Each road wheel on the left of a tracked robot hangs on a sprung arm that swings 32 degrees. From the pivot, with the arm hanging lowest, the wheel's axle is 24.5 mm away at 42 degrees below rearward and is held by an M4 screw. A stop pin sits 16.5 mm away at 86.5 degrees above rearward; its 3 mm shank is riveted, flush on the outside. The arm turns on a 6.45 mm neck, in a 2.2 mm gap between a flange and a washer.

An extension spring with closed loops, 4 mm inside, pulls the top of the arm rearward with up to 32 N. Its line lies 4.7 mm outboard of the arm's inner face, and the track begins at 9 mm. The wheel pushes up with 27 N, 28 mm outboard of the arm. 6,000 a year, in dust.

The 2.2 mm gap asks for 2 mm sheet with 0.2 mm of float. The arm rubs on both faces and meets grit, so a coating would wear through; I use bare stainless 304, blanked and bent in a press.

It is a bell crank. The elbow has a radius of 8.5 mm, the wheel end 6 mm and the pin end 4.5 mm, joined by straight tangents. The offset wheel load twists the lower leg by 27 × 28 = 756 N·mm. On a section 12 x 2 mm that is about 53 MPa.

The spring's line lies outside the sheet, so a finger at the top is bent 90 degrees outward to meet it. Its neck is 2.5 mm wide and its head 3.3 mm, which keeps the loop from sliding off. The head must also let the loop on: 3.3 x 2 mm measures 3.9 mm across the corners, and the closed loop is 4 mm inside. A 4 mm head would measure 4.5 mm and not go through. The step between neck and head is 0.4 mm, so its two radii are 0.15 mm; radii of 0.3 and 0.5 mm would overlap there and leave a slit too narrow to blank. The finger ends 7 mm from the inner face, 2 mm short of the track. The spring bends it with 32 × 3.7 = 118 N·mm, about 71 MPa on the 2.5 mm neck.

The pivot is reamed to 6.5 mm. The pin's hole is countersunk outside for the flush rivet.

The part in build123d (millimetres):

```python
"""Left arm. The pivot is the origin, z = 0 is the inner face."""

from math import acos, atan2, cos, degrees, dist, radians, sin, tan
from build123d import *

sheet = 2
bend_r = 2
m4_clear = 4.3
arm_length = 24.5
arm_droop = 42
crank_length, crank_angle = 16.5, 86.5
arm_elbow_r, arm_foot_r, arm_tip_r = 8.5, 6, 4.5
finger_root, finger_neck, finger_head = 6, (2.5, 1.4), (3.3, 1.6)  # width and length; the finger bends clear of the arm and its head passes the loop
rivet_hole = 3.1
rivet_head = 4.3
arm_bore = 6.5


def polar(r, angle, centre=(0, 0)):
    return centre[0] + r * cos(radians(angle)), centre[1] + r * sin(radians(angle))


def heading(a, b):
    return degrees(atan2(b[1] - a[1], b[0] - a[0]))


foot_at, crank_at = polar(arm_length, -arm_droop), polar(crank_length, crank_angle)
finger_z = crank_at[1] + arm_tip_r - finger_neck[0] / 2


def rounded(corners):
    """A closed outline through corners (x, y, radius)."""
    ends = []
    for before, (x, y, r), after in zip(corners[-1:] + corners, corners, corners[1:] + corners[:1]):
        a, b = heading((x, y), before), heading((x, y), after)
        turn = (b - a + 180) % 360 - 180
        back = r / tan(radians(abs(turn) / 2))
        ends.append((polar(back, a, (x, y)), polar(back, b, (x, y)), r if turn > 0 else -r))
    with BuildSketch() as outline:
        with BuildLine():
            for (start, end, r), (following, _, _) in zip(ends, ends[1:] + ends[:1]):
                if r:
                    RadiusArc(start, end, r)
                Line(end, following)
        make_face()
    return outline.sketch


def lever(a, ra, b, rb):
    """Two round ends and the tangents between them."""
    along, lean = heading(a, b), degrees(acos((ra - rb) / dist(a, b)))
    with BuildSketch() as outline:
        with BuildLine():
            ThreePointArc(polar(ra, along + lean, a), polar(ra, along + 180, a), polar(ra, along - lean, a))
            Line(polar(ra, along - lean, a), polar(rb, along - lean, b))
            ThreePointArc(polar(rb, along - lean, b), polar(rb, along, b), polar(rb, along + lean, b))
            Line(polar(rb, along + lean, b), polar(ra, along + lean, a))
        make_face()
    return outline.sketch


def bend_section(angle, thickness=sheet):
    """A bend about the origin, from the +y axis toward +x."""
    with BuildSketch() as section:
        with BuildLine():
            inner = CenterArc((0, 0), bend_r, 90 - angle, angle)
            outer = CenterArc((0, 0), bend_r + thickness, 90 - angle, angle)
            Line(inner @ 0, outer @ 0)
            Line(inner @ 1, outer @ 1)
        make_face()
    return section.sketch


def arm_sketch():
    with BuildSketch() as arm:
        add(lever((0, 0), arm_elbow_r, foot_at, arm_foot_r))
        add(lever((0, 0), arm_elbow_r, crank_at, arm_tip_r))
        with Locations((crank_at[0], finger_z)):
            Rectangle(finger_root - crank_at[0], finger_neck[0], align=(Align.MIN, Align.CENTER))
    return arm.sketch


def finger_sketch():
    """The spring's finger, from the end of its bend along +x; the head keeps the loop on."""
    (neck, a), (head, b) = finger_neck, finger_head
    side = [(0, -neck / 2, 0), (a, -neck / 2, 0.15), (a, -head / 2, 0.15), (a + b, -head / 2, 0.9)]
    return rounded(side + [(x, -y, r) for x, y, r in side[::-1]])


with BuildPart() as arm:
    with BuildSketch():
        add(arm_sketch())
        with Locations(foot_at):
            Circle(m4_clear / 2, mode=Mode.SUBTRACT)
    extrude(amount=sheet)
    centre = (finger_root, finger_z, sheet + bend_r)
    with BuildSketch(Plane(centre, x_dir=(1, 0, 0), z_dir=(0, 1, 0))):
        add(bend_section(90))
    extrude(amount=finger_neck[0] / 2, both=True)
    with BuildSketch(Plane(centre, x_dir=(0, 0, 1), z_dir=(1, 0, 0)).offset(bend_r)):
        add(finger_sketch())
    extrude(amount=sheet)
    Hole(arm_bore / 2)
    with Locations((*crank_at, sheet)):
        CounterSinkHole(rivet_hole / 2, rivet_head / 2, counter_sink_angle=90)

result = arm.part
```
